A spring plunger locks each folding arm of a quadcopter. This part moves with the plunger on the outside of the joint. It gives the fingers a hold and stops the plunger from turning, because the plunger's bevelled nose must face outward along the arm.

- The plunger's stem leaves the joint's side with a 2.5 mm thread, which has a flat 0.85 mm from its axis, facing outward along the arm. A knob screws on outside the part.
- The hinge pin's end, 3.96 mm across, stands out 34 mm below the stem.
- A clip on that pin sits 5.2 mm from the joint's side. The part lies against the side and travels 3.5 mm outward.
- Inboard of the joint's 5.5 mm flange, the 40 mm arm tube curves away behind the part. The tube's axis is midway between stem and pin, 21 mm in from the joint's side. A screw's head, 4.7 mm across and 1.4 mm high, sits on the tube 6 mm inboard of the flange, 45° up the side that faces the part.
- The spring pulls with 3.4 to 5.5 N.
- Used outdoors, with cold hands. 800 a year.

Clip and travel leave 5.2 - 3.5 = 1.7 mm for thickness, so a flat 1.5 mm plate fits. It is laser-cut from 6061, tumbled to take the edges off, and anodised.

The body is a 9 mm wide strip between stem and hinge pin. The upper hole is 2.6 mm with a flat 0.9 mm from its centre, which bears on the stem's flat. The lower hole is 4.3 mm and slides on the pin. With 0.17 mm of play at 34 mm, the pin lets the plate turn by only 0.3°, so the bevel stays in line to within a few degrees, which is the play at the flat.

A round lobe, 15 mm across, is set 5 mm inboard. It reaches 7 mm past the flange, where the tube's curve leaves about 7 mm behind the plate for a fingertip, or 5 mm over a screw's head. An 8 mm radius blends it into the strip. The lobe also has a 2.5 mm hole.

The part in build123d (millimetres):

```python
"""Latch plate. The origin is midway between stem and pin, on the joint's side; x points outward along the arm, y up to the stem, and z away from the joint."""

from build123d import *

GLUE = 0.1  # here the play of the upper hole on the stem, across the diameter
CLEAR = {2: 2.2, 2.5: 2.7, 3: 3.2, 4: 4.3}  # ISO 273, fine
SHEET = 1.5
PIN_Z = 17
STEM_D = 3
STEM_END_D = 2.5
STEM_FLAT = 0.85
LATCH_W, LOBE_X, LOBE_Z, LOBE_R, LOBE_HOLE = 9, -5, 14.5, 7.5, 2.5

with BuildPart() as plate:
    with BuildSketch() as outline:
        SlotCenterToCenter(2 * PIN_Z, LATCH_W, rotation=90)
        with Locations((LOBE_X, LOBE_Z)):
            Circle(LOBE_R)  # for the fingers
        fillet(outline.vertices().filter_by_position(Axis.Y, 0, LOBE_Z), 8)
        with Locations((0, PIN_Z)):
            Circle((STEM_END_D + GLUE) / 2, mode=Mode.SUBTRACT)
        with Locations((STEM_FLAT + GLUE / 2, PIN_Z)):
            Rectangle(1, STEM_D, align=(Align.MIN, Align.CENTER))  # it bears on the plunger's flat
        with Locations((0, -PIN_Z)):
            Circle(CLEAR[4] / 2, mode=Mode.SUBTRACT)
        with Locations((LOBE_X - 1, LOBE_Z)):
            Circle(LOBE_HOLE / 2, mode=Mode.SUBTRACT)
    extrude(amount=SHEET)

result = plate.part
```
